- Hanger for a laser scanner of 105 g in a robot's base. Scanner and hanger must come away downward together.
- Datum: the scanner's vertical axis, at the seats of the plastic tray above.
- Tray: four seats facing down at z 0, x ±43, y ±18, for 2.9 mm thread-forming screws.
- Scanner: 55.5 mm square, base at z -25, M3 threads in its base on a 43 mm square. Its lead leaves toward the back.
- The scanner must sit level, since its beam leaves through a slot 15 mm high.
- Motion: it rides with the robot, over door sills and into light bumps.
- 1,000 a year.

The scanner weighs about 1 N, so position matters and strength hardly does. A hat section bent from one 2 mm sheet of S235 gives both screw planes parallel, which keeps the beam level.

The floor's upper face is 25 mm below the flanges' upper faces, as the scanner asks. The legs are 65.5 mm apart inside. That leaves 5 mm on each side of the body, and keeps its lower edges off the 2 mm bend radii. The flanges reach x ±49, 6 mm past the screws.

The strip is 55.5 mm wide, like the scanner, and open at front and back, so the lead runs straight out. All eight holes are 3.4 mm, and every screw is driven from below, where the hanger comes out.

It is laser-cut, with the flanges bent first and the legs after, then tumbled and zinc-plated.

The part in CadQuery (millimetres):

```python
"""Scanner cradle. It hangs under the tray, so that the scanner comes out downward.

Drawn in the robot's coordinates: the brief's datum lies at (0, -145, 228), z points up and the front is toward -y.
"""

import cadquery as cq

CLEAR = {3: 3.4, 4: 4.5, 5: 5.5, 6: 6.6}  # clearance holes, ISO 273 medium
SHEET = 2

SCANNER, SCANNER_Y, SCANNER_Z, SCANNER_HOLES = (55.5, 51), -145, 203, 43
CRADLE_Z, CRADLE_SCREWS = 228, (86, 36)

mid, leg = SHEET / 2, SCANNER[0] / 2 + 6
end = CRADLE_SCREWS[0] / 2 + 6

# The right half of the bent sheet's section, with sharp corners
half = [
    (leg + mid, SCANNER_Z - SHEET),
    (leg + mid, CRADLE_Z - SHEET),
    (end, CRADLE_Z - SHEET),
    (end, CRADLE_Z),
    (leg - mid, CRADLE_Z),
    (leg - mid, SCANNER_Z),
]
cradle = (
    cq.Workplane("XZ", origin=(0, SCANNER_Y, 0))
    .polyline(half + [(-x, z) for x, z in half[::-1]])
    .close()
    .extrude(SCANNER[0] / 2, both=True)
)


def bends(inner):
    """The edges along the inside or the outside of the four bends."""
    return (
        cradle.edges("|Y")
        .filter(lambda e: abs(e.Center().x) < leg + SHEET)
        .filter(lambda e: (SCANNER_Z - mid < e.Center().z < CRADLE_Z - mid) == inner)
    )


# The inner radius is one thickness
cradle = bends(True).fillet(SHEET)
cradle = bends(False).fillet(2 * SHEET)

cradle_holes = (
    cq.Workplane("XY", origin=(0, SCANNER_Y, CRADLE_Z))
    .rarray(*CRADLE_SCREWS, 2, 2)
    .circle(CLEAR[3] / 2)
    .extrude(-SHEET)
)
scanner_holes = (
    cq.Workplane("XY", origin=(0, SCANNER_Y, SCANNER_Z))
    .rarray(SCANNER_HOLES, SCANNER_HOLES, 2, 2)
    .circle(CLEAR[3] / 2)
    .extrude(-SHEET)
)

result = cradle.cut(cradle_holes).cut(scanner_holes)
```
